A holding brake's friction disc, 4.5 mm thick, must turn with a 29 mm motor shaft yet slide along it, and this hub joins the two under 3.15 N·m. On the shaft it sits over a 3 × 8 mm parallel key, between a shoulder and a retaining ring 5 mm apart. It goes in last, by hand, through the 46 mm bore of the brake's fixed plate, and must come out the same way for service. We need 3,000 a year.

The plate's bore limits the hub to less than 46 mm, so it is turned to 44 mm. A square of 36 mm across flats is then milled on it. A square drives the disc and lets it slide, with no teeth to cut: each flat is 25 mm long, and the torque puts about 3,150 / (4 × 12.6) = 62 N near its end.

The square stands on a corner over the key. There 6.1 mm of metal remains above the keyway; under a flat it would be 2.1 mm.

C45 suits the key's edge load. The piece is held by a turned stub while the square is milled and chamfered, then the keyway is broached and the bore ground for a slip fit. Its 5 mm length fills the space between shoulder and ring. The turned chamfers survive only on the four corners, and with 0.125 mm of play a side in the disc, flats with sharp edges would catch on it. So the flats' edges have a 0.5 mm chamfer of their own, and find the disc from up to 0.625 mm off line. Both end faces have it, so the hub goes in either way round.

CAD program (FreeCAD, mm):

```python
"""Brake hub."""

import FreeCAD as App
import Part
from FreeCAD import Vector

SLIP = 0.05
LEAD_IN = 0.5
BRAKE_SEAT = 29
BORE_CHAMFER = 0.2

# A parallel key to DIN 6885 A, with the depth of its keyway in the hub
BRAKE_KEY_WIDTH = 3
BRAKE_KEY_IN_HUB = 1.4

SQUARE_HUB = 36
SQUARE_HUB_D = 44
SQUARE_HUB_L = 5

ORIGIN = Vector(0, 0, 0)
AXIS = Vector(0, 0, 1)


def turned(profile):
    """The solid turned about Z from a half section given as (radius, z)."""
    points = [Vector(r, 0, z) for r, z in profile]
    face = Part.Face(Part.makePolygon(points + points[:1]))
    return face.revolve(ORIGIN, AXIS, 360)


# The square's own chamfers lead its flats into the disc; the turned ones reach only the corners
square = Part.makeBox(SQUARE_HUB, SQUARE_HUB, SQUARE_HUB_L,
                      Vector(-SQUARE_HUB / 2, -SQUARE_HUB / 2, 0))
square = square.makeChamfer(LEAD_IN, [e for e in square.Edges if e.BoundBox.ZLength < 0.01])

outer = SQUARE_HUB_D / 2
disc = turned([
    (0, 0),
    (outer - LEAD_IN, 0),
    (outer, LEAD_IN),
    (outer, SQUARE_HUB_L - LEAD_IN),
    (outer - LEAD_IN, SQUARE_HUB_L),
    (0, SQUARE_HUB_L),
])

# The square stands on its corner
hub = disc.common(square).rotated(ORIGIN, AXIS, 45)

# The bore's seam lies in the keyway
seat = BRAKE_SEAT / 2
bore = turned([
    (0, 0),
    (seat + BORE_CHAMFER, 0),
    (seat, BORE_CHAMFER),
    (seat, SQUARE_HUB_L - BORE_CHAMFER),
    (seat + BORE_CHAMFER, SQUARE_HUB_L),
    (0, SQUARE_HUB_L),
]).rotated(ORIGIN, AXIS, 90)
hub = hub.cut(bore)

keyway_width = BRAKE_KEY_WIDTH + SLIP
keyway = Part.makeBox(keyway_width, BRAKE_SEAT / 2 + BRAKE_KEY_IN_HUB, SQUARE_HUB_L,
                      Vector(-keyway_width / 2, 0, 0))
hub = hub.cut(keyway)

result = hub.removeSplitter()
Part.show(result)
```
